Inside the padded right leg of a standing show figure, this piece carries load from the hip to the knee. The leg does not move.

- Top: the level underside of a steel plate, 84 mm fore and aft by 68 mm across. The piece's axis meets it at the datum.
- Bottom: the knee, 50 mm behind and 342 mm below the datum. There it joins a shin of 60 mm square steel tube, 2.5 mm thick, which runs on 280 mm back for every 540 mm down.
- The foot stands 330 mm behind the datum. When the figure is lowered onto its base, this foot may touch first and take 1,200 N.
- A 15 mm cable is tied along its front.
- 30 a year, built by a shop that saws and welds.

Lowered onto this foot alone, the figure bends the top of the post with 1,200 N x 0.33 m = 400 N m. Square tube of 60 x 60 x 2.5 has about 10,100 mm³, so the stress is 40 MPa. A smaller tube would carry that too, but the same section as the shin lets the two meet edge to edge at the knee.

The post is 345.6 mm long on its axis. Its lower end is sawn at 9.5°, half the bend between thigh and shin, so both cut faces have the same outline and the weld runs round without a step. The upper end is sawn at 8.3° to lie flat under the hip plate, which stands out all round it for a fillet weld.

S235 tube needs two saw cuts and no drilling. The flat front gives the cable a straight bed.

CAD program (build123d, mm):

```python
"""Right thigh post: length k = 2 of the leg, counted from 0 at the foot.

The origin is on the axis at the knee; x runs up the axis to the brief's datum, 345.6 away, and y points to the rear.
The lower mitre halves the angle at the knee; the upper one lies level under the hip plate."""

import math
from build123d import *

HIP_Z = 1260
BASE_TUBE = (50, 3)
POST_TUBE = (60, 2.5)
THICK = 6
SOLE_T = 12
FOOT_T = 8
SOLE_Z = THICK + BASE_TUBE[0]
POST_Z = (SOLE_Z + SOLE_T + FOOT_T, HIP_Z - POST_TUBE[0] / 2)
POSTS = {-1: [(-330, POST_Z[0]), (-330, 340), (-50, 880), (0, POST_Z[1] - FOOT_T)], 1: [(420, POST_Z[0]), (420, 340), (350, 800), (0, POST_Z[1] - FOOT_T)]}  # foot, ankle, knee, hip


def heading(a, b):
    return math.degrees(math.atan2(b[1] - a[1], b[0] - a[0]))


UP = (Align.CENTER, Align.CENTER, Align.MIN)


def tube(section, length, start=0, end=0, holes=()):
    """Square tube along x, its ends mitred about z; holes: mouth, way in, diameter, depth."""
    side, wall = section
    a, b = (side / 2 * math.tan(math.radians(mitre)) for mitre in (start, end))
    with BuildPart() as part:
        with BuildSketch(Plane.YZ.offset(-side)):
            RectangleRounded(side, side, 2 * wall)
            RectangleRounded(side - 2 * wall, side - 2 * wall, wall, mode=Mode.SUBTRACT)
        extrude(amount=length + 2 * side)
        with BuildSketch():
            Polygon((-a, -side / 2), (length - b, -side / 2), (length + b, side / 2), (a, side / 2), align=None)
        extrude(amount=side, both=True, mode=Mode.INTERSECT)
        for mouth, way, d, depth in holes:
            with Locations(Plane(mouth, z_dir=way)):
                Cylinder(d / 2, depth, align=UP, mode=Mode.SUBTRACT)
    return part.part


side = -1
k = 2

points = POSTS[side]
ways = [heading(a, b) for a, b in zip(points, points[1:])]
cuts = [90, (ways[0] + ways[1]) / 2, (ways[1] + ways[2]) / 2, 90]

result = tube(POST_TUBE, math.dist(points[k], points[k + 1]), ways[k] - cuts[k], ways[k] - cuts[k + 1])
```
